Under a cart's lifting deck, upright cross plates bring the load to the lifting cylinders. Design one; four per cart makes 160 a year.

Datum: the underside of the 10 mm deck plate, on the centre line.

- Rim bars 70 deep close the deck at 968 out; a rubber edge hangs under them.
- Five lengthwise bars, 20 thick, cross at 0, 214 and 428 out. They are notched from below and fill the top 45.
- A pad 25 thick and 250 wide, from 490 to 920 out, is welded along one face, right under the deck plate. Its other edge is welded to a second such plate.
- On two of the four plates, those nearer the cart's middle, a girder ends at 635 out.
- Raised, the deck stands on cylinders at 580. Lowered, it rests on guides at 834, and each then pushes up with as much as 66 kN.
- With the deck down, the frame's main beams, from 680 outward, come up to 98. Keep 7 clear. Nearer the middle there is room to 230.

The frame leaves 90 of depth over the main beams, while the load wants more further in. So the plate is 200 deep out to 480 and tapers to 90 at 675.

The lowered deck is the hard case. A girder brings its load to only one of the two plates at a pad, so that plate is reckoned to take the guide's whole push. At 675 the bending is 66 kN x 159 mm = 10.5 kN m. The 20 mm web, with half the pad and deck plate, has about 49,000 mm³ there, which makes 214 MPa. That is too close to S235's yield, so it is S355. The corner lies in the tension edge and is rounded to R60, which still leaves 7 over the main beams.

Slots for the lengthwise bars are 20.4 wide and 45 deep, and come from above, so the lower edge stays whole.

At its ends the plate rises from 90 to 70 over the last 20, to meet the rim bars and miss the rubber edge. It is laser cut in one outline and painted after welding.

CAD program (build123d, mm):

```python
"""Lift web."""

from build123d import *

DECK_W = 2000
BAND_H = 90
SIDE_X = DECK_W / 2 - 12
BAND_T, BAR_T, BAR_H, END_CLIP = 5, 15, 70, 20  # the bands hide the grid's rim bars, and the switching edges under these
GRID_W = 2 * (SIDE_X - BAND_T - BAR_T)
LAP_PLAY, LAP_DEEP = 0.4, 45
BELLY_R = 60
STRINGER_T = 20
LIFT_WEB_T, LIFT_WEB_H, BELLY_FROM, BELLY_TO = 20, 200, 480, 675
CELL_L = 212
CELL_GAP = 2
STRINGER_X = [n * (CELL_L + CELL_GAP) for n in range(-2, 3)]  # the lengthwise bars; so spaced, they pass between the terminals of the battery under the deck


def outline(points, plane=Plane.XY):
    """A closed outline; a third number rounds that corner."""
    with BuildSketch(plane, mode=Mode.PRIVATE) as sketch:
        Polygon(*[p[:2] for p in points], align=None)
        for x, y, r in (p for p in points if len(p) == 3):
            fillet(sketch.vertices().sort_by_distance((x, y))[0], r)
    return sketch.sketch


def grid_outline(*lower):
    """A plate that hangs under the deck plate, y = 0, from the corners of half its lower edge: distance from its middle, depth, radius."""
    half = [(x, -deep, *r) for x, deep, *r in lower] + [(lower[-1][0], 0)]
    return outline(half + [(-x, *rest) for x, *rest in reversed(half)])


def clipped(length, deep):
    """An end at a rim bar, clear of the switching edge."""
    return (length / 2 - END_CLIP, deep), (length / 2, BAR_H)


def laps(places, t, top, bottom):
    """Slots for crossing plates t thick, between two depths."""
    with BuildSketch(mode=Mode.PRIVATE) as sketch:
        with Locations(*[(x, -top) for x in places]):
            Rectangle(t + LAP_PLAY, bottom - top, align=(Align.CENTER, Align.MAX))
    return sketch.sketch


def cross_plate(t, *lower):
    """It is slotted from above for the stringers, so its tension edge is whole."""
    with BuildPart() as part:
        extrude(grid_outline(*lower), amount=t)
        extrude(laps(STRINGER_X, STRINGER_T, 0, LAP_DEEP), amount=t, mode=Mode.SUBTRACT)
    return part.part


result = cross_plate(LIFT_WEB_T, (BELLY_FROM, LIFT_WEB_H), (BELLY_TO, BAND_H, BELLY_R), *clipped(GRID_W, BAND_H))
```
